In a servo's gear train, this wheel takes the motor's drive and turns the small pinion that carries it, at up to 4,800 rpm and 49 mN m. It is driven by a 9-tooth bronze pinion of module 0.3, shifted by +0.4, at 8.55 mm; that distance may stray by 0.08 mm. Its carrier has 11 teeth of module 0.3, shifted by +0.5 and turned down to 3.6 mm over the lowest 1.2 mm, where a shoulder begins. From the carrier's lower end, the floor lies at -0.3 mm, a 6.6 mm bush flange reaches up to 0, and another wheel turns at 1.5 mm. The yearly number is 20,000, and the parts run in grease.

With 1.8 mm between the floor and the next wheel, this has to be a flat disc. It is 1.0 mm thick and sits against the carrier's shoulder, which leaves 0.5 mm over the floor, 0.2 mm over the bush's flange and 0.3 mm below the next wheel.

It has 48 teeth, shifted by -0.4 to keep the 8.55 mm centres, and is 14.70 mm across. The teeth are thinned by 0.07 mm: centres 0.08 mm too close take up 2 x 0.08 x tan 20° = 0.06 mm, so the flanks keep some play. Tips of the usual height would not: they clear the roots of the other gear by 0.25 x 0.3 = 0.075 mm, on wheel and motor pinion alike, and at that distance they jam by 0.005 mm. So the wheel's tips come down to 14.70 mm across, from 14.76, and its roots to 13.35 mm, from 13.41; that gives 0.105 mm, and leaves 0.025 mm at the closest centres.

The tooth force is about 7 N, which 42CrMo4 bar tempered to 30 HRC carries without hardening after hobbing.

A plain round press fit would rely on friction over 1 mm. Instead the hole is broached to the carrier's own tooth form, 0.02 mm tight on tips and flanks, so the teeth carry the torque.

CAD program (CadQuery, mm):

```python
"""First wheel. Its underside lies on z = 0, 0.2 mm above the carrier's lower end."""

import math
import cadquery as cq

PRESSURE_ANGLE = 20


class Gear:
    def __init__(self, module, teeth, shift, backlash, trim=0.0):  # trim shortens the tips, in modules
        self.module, self.teeth, self.shift = module, teeth, shift
        self.backlash, self.trim = backlash, trim


FIRST_WHEEL = Gear(0.3, 48, -0.4, 0.07, 0.1)
ROOT_EXTRA = 0.06  # off the wheel's root diameter, so the motor pinion's tips stay clear at the closest centres
STUB_TIGHT, STUB_PROUD = 0.02, 0.2  # a wheel on its pinion's stub teeth
SMALL_PINION = Gear(0.3, 11, 0.5, 0.0, 0.1)
STUB_D, STUB_L = 3.6, 1.2  # the small pinion's stub that takes its wheel


def tip_d(gear):
    return round(gear.module * (gear.teeth + 2 + 2 * gear.shift - 2 * gear.trim), 2)


def root_d(gear):
    return gear.module * (gear.teeth - 2.5 + 2 * gear.shift)


def teeth(gear, tip=None, root=None):
    """Involute outline with a tooth on +x."""
    pitch_r, pressure = gear.module * gear.teeth / 2, math.radians(PRESSURE_ANGLE)
    base_r, tip_r, root_r = pitch_r * math.cos(pressure), (tip or tip_d(gear)) / 2, (root or root_d(gear)) / 2
    thickness = gear.module * (math.pi / 2 + 2 * gear.shift * math.tan(pressure)) - gear.backlash

    def half_angle(r):
        roll = math.acos(min(base_r / r, 1))
        return thickness / (2 * pitch_r) + math.tan(pressure) - pressure - math.tan(roll) + roll

    def at(r, angle):
        return r * math.cos(angle), r * math.sin(angle)

    foot_r, step = max(base_r, root_r), 2 * math.pi / gear.teeth
    radii = [foot_r + (tip_r - foot_r) * share for share in (0, 0.1, 0.35, 0.65, 1)]
    foot = half_angle(root_r)
    outline = cq.Workplane("XY").moveTo(*at(root_r, -foot))
    for middle in (k * step for k in range(gear.teeth)):
        rising = [at(r, middle - half_angle(r)) for r in radii]
        falling = [at(r, middle + half_angle(r)) for r in reversed(radii)]
        if root_r < foot_r:
            outline = outline.lineTo(*rising[0])
        outline = (
            outline.spline(rising[1:], includeCurrent=True)
            .threePointArc(at(tip_r, middle), falling[0])
            .spline(falling[1:], includeCurrent=True)
        )
        if root_r < foot_r:
            outline = outline.lineTo(*at(root_r, middle + foot))
        outline = outline.threePointArc(at(root_r, middle + step / 2), at(root_r, middle + step - foot))
    return outline.close()


def stub_socket(pinion):
    """The broached hole by which a wheel grips its pinion's stub teeth."""
    socket = Gear(pinion.module, pinion.teeth, pinion.shift, STUB_TIGHT, pinion.trim)
    return teeth(socket, tip=STUB_D - STUB_TIGHT, root=root_d(pinion) + 0.1)


wheel = teeth(FIRST_WHEEL, root=root_d(FIRST_WHEEL) - ROOT_EXTRA).extrude(STUB_L - STUB_PROUD)
wheel = wheel.cut(stub_socket(SMALL_PINION).extrude(STUB_L))

result = wheel
```
